Design the rod of a spring balancer: it joins the piston inside to a ball joint outside. It is only ever pulled, with 6.5 to 19.3 kN at each swing of a robot's arm, and slides out by 304 mm. 600 a year.

Sizes run from the outer face of the balancer's foot, inward positive, with the rod fully in:
- The foot is 20 thick and has a 39 bore for a dry bush, still to be chosen.
- The piston has a 30.1 hole, from 664 to 688. Its nut is M30 x 2 and 30 high.
- The balancer's lid is at 740. Two M12 screw heads stand 12 out of it toward the rod, 22 either side of the axis.
- The ball joint has an M30 x 2 thread, 50 deep, and its face lies at -18. A 15 mm jam nut goes between it and the foot.

Dust settles on the outside.

The M30 threads are the weakest sections: 19,300 N on 621 mm² is 31 MPa. It pulses at every swing, so I use 42CrMo4, which leaves a wide margin for the thread roots.

The shaft is ground bar of 35, since it runs in the bush and a rough one would wear it. That leaves the bush a 2 mm wall and makes a 2.5 mm shoulder at each thread. The piston is clamped between the upper shoulder, at 664, and its nut. The rod ends at 722, 4 above the nut and 18 short of the lid. The lid's screw heads reach down to 728, so 6 is left there.

The lower thread starts at 3, just inside the foot, so the jam nut can run right up to it. It ends at -60, which puts 42 mm into the ball joint. Only the ends need turning; the ground surface stays as bought.

CAD program (FreeCAD, mm):

```python
"""Pull rod, along Z with inward up. The outer face of the balancer's foot lies at z = -852."""

import FreeCAD as App
import Part
from FreeCAD import Vector

CAN_FOOT = -852
LID_SPIGOT = 34
SPRING_FITTED = 662
SPRING_FOOT = CAN_FOOT + LID_SPIGOT
PISTON_SPIGOT_HIGH = 32
PISTON_NUT = -8
PISTON_LEVEL = SPRING_FOOT + SPRING_FITTED
PULL_ROD_SHAFT = 35
PULL_ROD_THREAD = 30
PULL_ROD_TOP = PISTON_LEVEL + PISTON_NUT + 34
PULL_ROD_NECK = PISTON_LEVEL - PISTON_SPIGOT_HIGH
PULL_ROD_SHOULDER = CAN_FOOT + 3
PULL_ROD_END = -912


def chamfered(profile):
    """The (radius, z) points of a turned profile."""
    corners, points = [Vector(p[0] / 2, 0, p[1]) for p in profile], []
    for k, corner in enumerate(corners):
        sides = (corners[k - 1], corners[(k + 1) % len(corners)])
        points += [corner + (side - corner).normalize() * profile[k][2] for side in sides] if len(profile[k]) > 2 else [corner]
    return points


profile = [(0, PULL_ROD_END), (PULL_ROD_THREAD, PULL_ROD_END, 1.5), (PULL_ROD_THREAD, PULL_ROD_SHOULDER), (PULL_ROD_SHAFT, PULL_ROD_SHOULDER, 1), (PULL_ROD_SHAFT, PULL_ROD_NECK, 0.5),
           (PULL_ROD_THREAD, PULL_ROD_NECK), (PULL_ROD_THREAD, PULL_ROD_TOP, 1.5), (0, PULL_ROD_TOP)]

points = chamfered(profile)
section = Part.Face(Part.makePolygon(points + points[:1]))
body = section.revolve(Vector(0, 0, 0), Vector(0, 0, 1), 360)

result = body
Part.show(result)
```
